The video antenna of a small quadcopter stands at the tail and gets hit in every tumble. It needs a mount that gives way and springs back.

From the aircraft's centre on the main plate's top face, y to the rear:
- M2 screws enter columns below the plate at (0, 25.5) and (0, 47.7). They also hold the columns, so they must stay tight.
- The antenna weighs 3 g and has a plain stem 3.3 mm thick. It should lean back about 30° and stay in at 50 g, yet pull out by hand.
- Two leads, 0.9 mm thick, leave the stem's end and go down through a slot in the plate, 3.2 mm wide, from y 32 to 38. Their plugs are already on: 2 mm round and 2.5 mm high, with a tail 1.3 mm square.

The workshop moulds soft plastics but can't print them. Yearly need: 1,500.

To bend and return, the mount is moulded in TPU. A base 2.6 mm thick spans both screws, and a tapered block on it carries a socket 6 mm across.

The lean is 32°, with the socket's mouth at y 41.7, z 9.8. Its axis then meets the plate at 41.7 - 9.8 × tan 32° = 35.6, inside the slot, so the leads run straight.

The socket is 8.5 mm deep. The upper part fits the 3.3 mm stem, and the last 4 mm narrow to 3.1 mm and grip it. At 50 g the antenna pulls with only 1.5 N. I estimate that it slips at about 23 N, to be tested.

A way of 2.7 × 2.2 mm goes on through the base for the plugs. They pass one after the other, while the first lead lies in a 1 mm groove at the side.

Soft plastic would creep under a screw head, so the holes are 3.2 mm and take metal spacers.

CAD program (CadQuery, mm):

```python
"""Antenna mount."""

import math
import cadquery as cq

COLUMN_R, TAIL_Y = 25.5, 47.7
COLUMNS = [(COLUMN_R, 0), (-COLUMN_R, 0), (0, -COLUMN_R), (0, COLUMN_R), (0, TAIL_Y)]
MOUNT_T = 2.6  # the base, under its screws
SPACER_D = 3.2
MOUNT_EDGE = [(2.4, 22.8, 1.5), (6.6, 28.4, 1.5), (2.5, 50.5, 2.3)]
SOCKET_Y, SOCKET_Z, SOCKET_D, SOCKET_DEPTH, ANTENNA_LEAN = 41.7, 9.8, 6.0, 8.5, 32.0
STEM_D = 3.3
SOCKET_BORE, SOCKET_GRIP = 3.1, 4.0  # the socket's deep end grips the stem
PLUG_WAY_W, PLUG_WAY_H, PLUG_WAY_CORNER, LEAD_GROOVE = 2.7, 2.2, 0.3, 1.0  # passes a U.FL plug while the other plug's lead lies in the groove


def both_sides(half):
    return [*half, *[(-x, y, r) for x, y, r in half[::-1]]]


def rounded(workplane, corners):
    """A closed outline through corners (x, y, radius)."""
    points = [cq.Vector(x, y, 0) for x, y, _ in corners]
    outline = workplane
    for k, (here, (_, _, r)) in enumerate(zip(points, corners)):
        back, on = (points[k - 1] - here).normalized(), (points[(k + 1) % len(points)] - here).normalized()
        half = back.getAngle(on) / 2
        start, end = here + back * (r / math.tan(half)), here + on * (r / math.tan(half))
        middle = here + (back + on).normalized() * (r / math.sin(half) - r)
        outline = outline.lineTo(start.x, start.y) if k else outline.moveTo(start.x, start.y)
        outline = outline.threePointArc((middle.x, middle.y), (end.x, end.y))
    return outline.close()


LEAN = math.radians(ANTENNA_LEAN)
SOCKET = cq.Plane(origin=(0, SOCKET_Y, SOCKET_Z), xDir=(1, 0, 0), normal=(0, math.sin(LEAN), math.cos(LEAN)))

foot = rounded(cq.Workplane("XY").workplane(offset=MOUNT_T), both_sides([(5.4, 29, 1.5), (3.3, 44, 0.5)]))
head = rounded(cq.Workplane(SOCKET).workplane(offset=-3), both_sides([(2.6, -3.3, 1.5), (2.6, 2.2, 0.5)]))
base = rounded(cq.Workplane("XY"), both_sides(MOUNT_EDGE)).extrude(MOUNT_T)

mount = (
    cq.Workplane(obj=cq.Solid.makeLoft([foot.val(), head.val()], True))
    .union(cq.Workplane(SOCKET).circle(SOCKET_D / 2).extrude(-(SOCKET_DEPTH + 0.5)))
    .union(base)
    .cut(cq.Workplane(SOCKET).circle(SOCKET_BORE / 2).extrude(-SOCKET_DEPTH))
    .cut(cq.Workplane(SOCKET).circle(STEM_D / 2).extrude(-(SOCKET_DEPTH - SOCKET_GRIP)))
)

plug_way = cq.Sketch().rect(PLUG_WAY_W, PLUG_WAY_H).vertices().fillet(PLUG_WAY_CORNER)
mount = (
    mount.cut(cq.Workplane(SOCKET).placeSketch(plug_way).extrude(-20))
    .cut(cq.Workplane(SOCKET).center(0, -PLUG_WAY_H / 2).slot2D(2 * LEAD_GROOVE, LEAD_GROOVE, 90).extrude(-20))
    .cut(cq.Workplane("XY").pushPoints(COLUMNS[3:]).circle(SPACER_D / 2).extrude(20, both=True))
)

result = mount
```
